This cap closes the outer end of a dry housing in an underwater vehicle and carries the frame for the hull's end. Nothing passes through it.

The tube's mouth has a seal bore of 203 mm, 26 mm deep, behind a 20° lead-in that opens to 206.2 mm. Six M4 threads, 13 mm deep, lie evenly on a radius of 106.25 mm, two of them level with the axis. The cap also slides in a frame ring of 220.4 mm bore. Inside, equipment starts 27 mm from the tube's end face.

The end frame seats on the outer face, 14 mm beyond the tube's end, with four M5 screws 68 mm to each side and 35 mm above and below the axis. Allow 5 kg in air, 120 mm out. Water pressure is 0.1 MPa, fresh water. Someone must be able to open the cap after a year without prying. Four a year.

The cap must seal and carry a light frame: 49 N × 120 mm over 70 mm gives 84 N, shared by two screws. It is turned from 6061-T6, drilled and anodised.

A 202.8 mm spigot, 22 mm long, carries two 193 × 3.5 mm O-rings in 197.5 mm grooves, for about 20% squeeze. Both sit past the lead-in. The spigot is hollowed to 188 mm.

The floor is 17 mm thick, 3 mm more than the flange. Pressure needs little of that: it causes only about 5 MPa. The M5 holes need it: their drill points reach 13.2 mm deep, and a 14 mm floor would leave less than 1 mm before the dry side.

Two extra M4 threads go through the flange between the screw holes. Two of the cap's own screws, driven in there, push it off.

The part in CadQuery (millimetres):

```python
"""Blind cap."""

import cadquery as cq

TUBE_D = 220
SEAL_BORE = 203
CAP_T, SPIGOT_D, SPIGOT_LENGTH, CAP_RECESS_D, BLIND_FLOOR = 14, SEAL_BORE - 0.2, 22, 188, -3
CAP_SCREW_R, CAP_SCREWS, JACK_ANGLE = 106.25, 6, 30
GROOVE_D = 197.5
GROOVE_W = 4.7
GROOVES_Z = (-8, -16)
PLATE_BOLT = (68, 35)
PITCH = {3: 0.5, 4: 0.7, 5: 0.8, 6: 1, 8: 1.25, 10: 1.5, 12: 1.75}
CLEAR = {3: 3.4, 4: 4.5, 5: 5.5, 6: 6.6, 8: 9}
TAP_DRILL = {3: 2.5, 4: 3.3, 5: 4.2, 6: 5, 8: 6.8, 10: 8.5}


def tapped_hole(d, depth):
    """A blind thread has three pitches of plain hole under it."""
    core, deep = TAP_DRILL[d] / 2, depth + 3 * PITCH[d]
    return (
        cq.Workplane("XZ")
        .polyline([(0, 1), (d / 2, 1), (d / 2, -depth), (core, -depth), (core, -deep), (0, -deep - 0.6 * core)])
        .close()
        .revolve(360, (0, 0, 0), (0, 1, 0))
    )


def sleeve(bore, outside, length):
    """A ring about the origin, as a groove takes it out."""
    return cq.Workplane("XY").circle(outside / 2).circle(bore / 2).extrude(length / 2, both=True)


CAP_SPIGOT = [(SPIGOT_D / 2 - 1, -SPIGOT_LENGTH), (SPIGOT_D / 2, 1 - SPIGOT_LENGTH), (SPIGOT_D / 2, 0), (TUBE_D / 2 - 0.5, 0), (TUBE_D / 2, 0.5)]
CAP_RIM = [(TUBE_D / 2 - 0.5, CAP_T), (TUBE_D / 2, CAP_T - 0.5)]
CAP_RECESS = [(CAP_RECESS_D / 2 + 0.5, -SPIGOT_LENGTH), (CAP_RECESS_D / 2, 0.5 - SPIGOT_LENGTH)]

cap = (
    cq.Workplane("XZ")
    .polyline([(0, BLIND_FLOOR), (CAP_RECESS_D / 2, BLIND_FLOOR), *CAP_RECESS[::-1], *CAP_SPIGOT, *CAP_RIM[::-1], (0, CAP_T)])
    .close()
    .revolve(360, (0, 0, 0), (0, 1, 0))
)

for z in GROOVES_Z:
    cap = cap.cut(sleeve(GROOVE_D, TUBE_D, GROOVE_W).translate((0, 0, z)))

cap = (
    cap.copyWorkplane(cq.Workplane("XY", origin=(0, 0, CAP_T)))
    .polarArray(CAP_SCREW_R, 0, 360, CAP_SCREWS)
    .hole(CLEAR[4])
)
# two of its screws, driven in here, push a cap off
cap = (
    cap.copyWorkplane(cq.Workplane("XY", origin=(0, 0, CAP_T)))
    .polarArray(CAP_SCREW_R, JACK_ANGLE, 360, 2)
    .hole(4)
)

plate_hole = tapped_hole(5, 9.5)
for s in (1, -1):
    for t in (1, -1):
        cap = cap.cut(plate_hole.translate((s * PLATE_BOLT[0], t * PLATE_BOLT[1], CAP_T)))

result = cap
```
